A two-finger claw needs its central body. It bolts to a turning flange, ISO 9409-1-31.5-4-M5 but with a raised 20 mm pilot, 1.5 mm high; count distances forward from that face.

A square drive, 41 × 41 × 20 mm with corners of 5 mm radius, sits on the axis with its back at 5 mm. It has four M3 holes, 34 mm apart both ways, and moves a nut in front of it. The fingers swing on 5 mm pins at 38 mm, 32 mm either side of the axis. Their 23.6 mm thick tongues reach inward to the nut, and their 48 mm thick bodies fill the corners ahead of the pins. A camera on one flat side gets its 2 mm lead from the flange's centre. Two M3 screws, at 38 mm and 8 mm either side of the axis, go through the camera's foot and the body into a cover that closes the front.

Each pin carries up to about 800 N when gripping, and the flange joint 6 N m. Room: 52 mm forward, 102 mm across. Two a year.

The pins must stay parallel under 800 N with the drive's pocket between them, so one solid body is best: milled from 6061-T6, 48 mm thick like the fingers.

A pocket of 41.4 mm square, open to the front, takes the drive. Its 5 mm floor has four M3 threads for the drive and four countersunk holes for the flange's M5 screws. Those heads lie flush under the drive, so the palm is bolted on first.

A cross slot, 84 × 24.2 mm, lets the tongues in with 0.3 mm on each side. The pins sit in solid metal on both sides of it, in blind reamed holes 42 mm deep, with 8.8 mm left to the drive's pocket.

Outside, the body widens from 52 mm at the flange to 100 mm near the pins, then slopes in to 48 mm to give the fingers' roots room. A groove in the back leads the camera's lead out to the side.

The part in CadQuery (millimetres):

```python
"""Palm. x runs forward, with the flange's face at x = 66; the pins lie along z, and the camera sits on the -z side."""

import cadquery as cq

TIGHT = 0.02
CLEAR = {3: 3.4, 4: 4.5, 5: 5.5}
PALM_BACK = 66
PALM_FRONT = 117.5
CLAW_T = 48
PALM_OUTLINE = [(PALM_BACK, 26), (105.5, 50), (PALM_FRONT, 24)]
ROLL_PILOT = 20
CLAW_CIRCLE, PALM_PILOT = 31.5, ROLL_PILOT + 0.05  # ISO 9409-1-31.5-4-M5
PALM_FLOOR = 71
GRIP_MOTOR = 41
GRIP_SCREWS = [(x, y) for x in (-17, 17) for y in (-17, 17)]
FINGER_PIVOT = (104, 32)
TONGUE_T = 23.6
LEAD_GROOVE = (3.4, 3.5)
COVER_SCREWS = [(FINGER_PIVOT[0], y) for y in (-8, 8)]
TONGUE_FLOOR = 95.5


def pocket(width, height, radius, floor):
    return (
        cq.Workplane("YZ", origin=(floor, 0, 0))
        .rect(width, height)
        .extrude(CLAW_T)
        .edges("|X")
        .fillet(radius)
    )


back = cq.Workplane("YZ", origin=(PALM_BACK, 0, 0))
floor = cq.Workplane("YZ", origin=(PALM_FLOOR, 0, 0))
camera_side = cq.Workplane("XY", origin=(0, 0, -CLAW_T / 2))

palm = (
    cq.Workplane("XY")
    .polyline(PALM_OUTLINE + [(x, -y) for x, y in PALM_OUTLINE[::-1]])
    .close()
    .extrude(CLAW_T / 2, both=True)
    .cut(pocket(GRIP_MOTOR + 0.4, GRIP_MOTOR + 0.4, 5, PALM_FLOOR))
    .cut(pocket(2 * FINGER_PIVOT[1] + 20, TONGUE_T + 0.6, 3.3, TONGUE_FLOOR))
)

palm = (
    palm.copyWorkplane(back)
    .circle(PALM_PILOT / 2)
    .cutBlind(2)
    .copyWorkplane(back)
    .circle(10 / 2)
    .cutBlind(PALM_FLOOR - PALM_BACK)
)

# For ISO 10642.
palm = (
    palm.copyWorkplane(floor)
    .polarArray(CLAW_CIRCLE / 2, 45, 360, 4)
    .cskHole(CLEAR[5], 2 * 1.12 * 5, 90, depth=PALM_FLOOR - PALM_BACK)
    .copyWorkplane(floor)
    .pushPoints(GRIP_SCREWS)
    .hole(3, PALM_FLOOR - PALM_BACK)
)

# from the camera's side
pivots = [(FINGER_PIVOT[0], s * FINGER_PIVOT[1]) for s in (-1, 1)]
pin = 5 - TIGHT
palm = (
    palm.copyWorkplane(camera_side)
    .pushPoints(pivots)
    .circle(pin / 2)
    .cutBlind(42)
    .copyWorkplane(camera_side)
    .pushPoints(pivots)
    .circle(round(pin - 0.2, 1) / 2)
    .cutBlind(42 + 1)
    .copyWorkplane(camera_side)
    .pushPoints(COVER_SCREWS)
    .circle(CLEAR[3] / 2)
    .cutBlind(4)
)

# In the palm's back, from the flange's centre to the camera.
lead_groove = (
    cq.Workplane("YZ", origin=(PALM_BACK, 0, 0))
    .center(0, -CLAW_T / 4 - 1)
    .slot2D(2 * (CLAW_T / 4 - 1) + LEAD_GROOVE[0], LEAD_GROOVE[0], 90)
    .extrude(LEAD_GROOVE[1])
)

result = palm.cut(lead_groove)
```
